- Connects the trailing roller of a robotic mower to its chassis. It swivels freely, and drops 7 mm when the mower is lifted, which a sensor detects.
- Datum: the swivel axis at ground level. Two bushes of 10 mm bore guide the stem. The lower one's thrust washer ends at 102 mm, the upper one's flange at 142 mm.
- A 6 x 3 mm magnet sits on the stem's top, which must be at 160 mm.
- The roller is 78 mm in diameter and 62 mm wide, centred on the swivel axis sideways. Its axle is 39 mm up and 20 mm behind. Its 10 mm bushes end, washers included, 18.8 mm right and 28.9 mm left of its middle. It is open on the left and closed on the right.
- Against a kerb, the drives can load the roller with 91 N horizontally.
- Mud and water.
- 60,000 a year.

One bent rod can be swivel pin, crank and axle at once. It comes down the swivel axis, runs 48 mm to the left, drops beside the roller while stepping 20 mm back, and returns as the axle. That is three right angles, all at a 15 mm radius, so one bending tool does them.

Rod of 10 mm fits all the bushes. Four 3 mm cross holes take pins that retain stem and roller. The upper swivel pin stands 7 mm above its bush and so limits the drop.

The highest load at a hole is at the lower swivel pin: 91 x 61.5 = 5.6 N m, or about 60 MPa. That hole runs across the mower, in the neutral plane of this bending. Turned a quarter, it would cost about half the section's stiffness.

C45 has ample strength for this. The stem is zinc plated after drilling.

CAD program (CadQuery, mm):

```python
"""Caster stem."""

import cadquery as cq

FLOOR_Z = 106
ROLLER_R = 39
TRAIL = 20
STEM_D, STEM_BEND, STEM_KNEE_Z, STEM_SIDE, STEM_TOP, STEM_END = 10, 15, 83, 48, 160, -25
TOWER_Z, CASTER_DROP, BUSH_SEATS = 140, 7, (-14, 24.9)  # the drop is less than a bush is long, so that none can leave its seat
BUSH_FLANGE = 2
WASHER_T = 2
CROSS_PIN = 3
ROLLER_PLAY = 0.8
PIN_STACK = BUSH_FLANGE + WASHER_T + CROSS_PIN / 2
SWIVEL_PINS = (FLOOR_Z - PIN_STACK, TOWER_Z + PIN_STACK - WASHER_T + CASTER_DROP)
AXLE_PINS = (BUSH_SEATS[0] - PIN_STACK - ROLLER_PLAY, BUSH_SEATS[1] + PIN_STACK)
STEM_PATH = [(0, 0, STEM_TOP), (0, 0, STEM_KNEE_Z), (0, STEM_SIDE, STEM_KNEE_Z), (-TRAIL, STEM_SIDE, ROLLER_R), (-TRAIL, STEM_END, ROLLER_R)]
STEM_LEG = (cq.Vector(STEM_PATH[3]) - cq.Vector(STEM_PATH[2])).normalized()
CROSS_PINS = [
    *(cq.Plane(origin=(0, 0, z), normal=way) for z, way in zip(SWIVEL_PINS, ((0, 1, 0), (1, 0, 0)))),
    *(cq.Plane(origin=(-TRAIL, y, ROLLER_R), normal=STEM_LEG.cross(cq.Vector(0, 1, 0))) for y in AXLE_PINS),
]

corners = [cq.Vector(p) for p in STEM_PATH]
edges, start = [], corners[0]
for before, corner, after in zip(corners, corners[1:], corners[2:]):
    a, b = (before - corner).normalized() * STEM_BEND, (after - corner).normalized() * STEM_BEND
    edges += [cq.Edge.makeLine(start, corner + a), cq.Edge.makeTangentArc(corner + a, a * -1, corner + b)]
    start = corner + b
edges.append(cq.Edge.makeLine(start, corners[-1]))

stem = (
    cq.Workplane("XY", origin=(0, 0, STEM_TOP))
    .circle(STEM_D / 2)
    .sweep(cq.Wire.assembleEdges(edges))
    .faces(">Z or <Y")
    .edges()
    .chamfer(0.5)
)
for plane in CROSS_PINS:
    stem = stem.cut(cq.Workplane(plane).circle(CROSS_PIN / 2).extrude((STEM_D + 1) / 2, both=True))

result = stem
```
